Air entering a filter bowl must be set spinning, so that water is thrown to the wall. The same part carries the filter element and comes out with the bowl. Heights are from the bowl's rim, up positive.

- Bowl: bore Ø49.8 at the rim, Ø57.3 outside. Two ears, 15 mm wide and 5.5 mm high, stand on opposite sides, each with a 9 mm wide window closed at +3 mm. Hold on there, releasable by fingers.
- Body above: a Ø26 socket from −1 to +5 mm. Filtered air rises through it and must stay apart from incoming air, which comes down around it. Use an O-ring of 1.5 mm cord. Outside the socket, the body's roof is at +8.6 mm.
- A valve guide, Ø15.2, hangs through the middle to −14.2 mm.
- Element: 33 mm outside, 25 mm inside, top at −13.5 mm, drawn up by a part with an M24 × 1.5 male thread.

Supply is up to 1.0 MPa. 60,000 a year.

Spinning vanes, sprung tabs and a thread in one piece mean a moulding. Acetal gives the tabs their spring and does not mind water.

An outer ring fits the bowl's bore, and its 1 mm flange rests on the rim. Twelve vanes at 45° join it to the hub. They are 4 mm high and stand in the path of all the incoming air.

The hub rises into a spigot, Ø25.8, for the socket. Its groove squeezes the O-ring by 17%. The Ø20.4 bore leaves a ring 2.6 mm wide round the valve guide for the filtered air. Below, the hub has a 7.5 mm long M24 × 1.5 thread, and its end face seals on the element.

Two tabs, 8 mm wide and 1.4 mm thick, catch under the windows' tops with square barbs. They bend 0.6 mm over about 10 mm, a strain of 1.3%. Their tips stand above the ears, where fingers can pinch them.

The model, in build123d:

```python
"""Deflector. Heights are from the body's port axis, which runs along X, 24 mm above the bowl's rim."""

from math import copysign, radians, tan
from build123d import *

MODULE_W = 70
FACE_X = MODULE_W / 2
M24_D = 24
M24_DRILL = 22.5
SOCKET_R = 13
SOCKET_Z = -25
SOCKET_TOP = -19
BOWL_BORE = 24.9
BOWL_TOP = -24
SPIGOT_TOP, SPIGOT_RING_Z, SPIGOT_BORE = SOCKET_TOP - 0.7, -22, 10.2
RIM_R, RIM_BORE, RIM_Z, HANGER_Z = 27.3, 23.3, -35, SOCKET_Z - 0.7  # hangs an element in its bowl
TAB_W, TAB_Z, TAB_TOP, CATCH_R, CATCH_Z = 8, -31, -16.2, BOWL_BORE + 0.6, -21.2  # its two spring tabs and their barbs
EAR_W = 15
VANES = 12
VANE_R = 14
VANE_L = 10
VANE_W = 6
ELEMENT_TOP = -37.5
DEFLECTOR_THREAD = (ELEMENT_TOP, ELEMENT_TOP + 7.5)
GLAND_W = 2
CUT, KEEP = Mode.SUBTRACT, Mode.INTERSECT


def lean(height, degrees=1):
    return abs(height) * tan(radians(degrees))


def both_sides(points):
    return points + [(-x, *rest) for x, *rest in reversed(points) if x]


def outline(points):
    """A closed outline; a third number rounds that corner."""
    with BuildSketch() as sketch:
        Polygon(*[p[:2] for p in points], align=None)
        for x, y, radius in (p for p in points if len(p) == 3):
            fillet(sketch.vertices().sort_by_distance((x, y, 0))[0], radius)
    return sketch.sketch


def turned(points, mode=Mode.ADD, at=Pos(), arc=360):
    """Revolves (radius, height) points about the Z axis of a place."""
    return revolve(at * (Plane.XZ * outline(points)), Axis.Z.located(at), arc, mode=mode)


def ring(inner, outer, z0, z1, mode=Mode.ADD, at=Pos()):
    return turned([(inner, z0), (outer, z0), (outer, z1), (inner, z1)], mode, at)


def gland(root, z):
    """The groove for an O-ring of 1.5 cord."""
    ring(root, root + 1.5, z - GLAND_W / 2, z + GLAND_W / 2, CUT)


def skirt(z, inset=0):
    """A point on the outside of a carrier's ring, which tapers with the bowl's bore."""
    return BOWL_BORE - 0.15 - inset + copysign(lean(z - BOWL_TOP, 0.6), z - BOWL_TOP), z


def across(z0, width0, z1, width1, mode):
    """Keeps or cuts a tapered band along the port axis."""
    extrude(Plane.YZ * outline(both_sides([(width0 / 2, z0), (width1 / 2, z1)])), FACE_X, both=True, mode=mode)


def spring_tabs():
    """Their square barbs catch in the bowl's ears; pinched together at their tips, they let go"""
    with BuildPart() as tabs:
        turned([(RIM_BORE, TAB_Z), skirt(TAB_Z), skirt(CATCH_Z - 2.4), (CATCH_R, CATCH_Z - 0.4), (CATCH_R, CATCH_Z), skirt(CATCH_Z),
                skirt(TAB_TOP, 0.15), (RIM_BORE + 0.2, TAB_TOP)])
        across(TAB_Z, TAB_W, TAB_TOP, TAB_W - 0.4, KEEP)
    return tabs.part


def hanger(hub):
    """An element's carrier: a ring that rests on the bowl's rim, and a sealed spigot for the body's socket"""
    spigot, top = SOCKET_R - 0.12, SPIGOT_TOP
    with BuildPart() as carrier:
        turned([(RIM_BORE, RIM_Z), skirt(RIM_Z), skirt(BOWL_TOP), (RIM_R, BOWL_TOP), (RIM_R, BOWL_TOP + 1),
                (RIM_BORE + 0.1, BOWL_TOP + 1), (RIM_BORE, TAB_Z)])
        across(TAB_Z, EAR_W + 0.3, BOWL_TOP + 1, EAR_W + 0.6, CUT)
        add(spring_tabs())
        turned([(SPIGOT_BORE, top), (spigot - 0.3, top), (spigot, top - 0.5), (spigot, HANGER_Z), *hub])
        gland(SOCKET_R - 1.25, SPIGOT_RING_Z)
    return carrier.part


thread_top = DEFLECTOR_THREAD[1]
with BuildPart() as deflector:
    for place in PolarLocations(VANE_R, VANES):
        with BuildSketch(Plane(place * Plane.YZ.location)):
            add(outline([(-VANE_W / 2, RIM_Z), (2 - VANE_W / 2, RIM_Z), (VANE_W / 2, TAB_Z), (VANE_W / 2 - 2, TAB_Z)]))
        extrude(amount=VANE_L)
    add(hanger([(13.6, HANGER_Z), (14.9, TAB_Z), (14.9, RIM_Z), (14.8, ELEMENT_TOP), (M24_D / 2, ELEMENT_TOP), (M24_D / 2, thread_top),
                (M24_DRILL / 2, thread_top), (M24_DRILL / 2 - 0.1, HANGER_Z - 2), (SPIGOT_BORE + 0.1, HANGER_Z - 1)]))

result = deflector.part
```
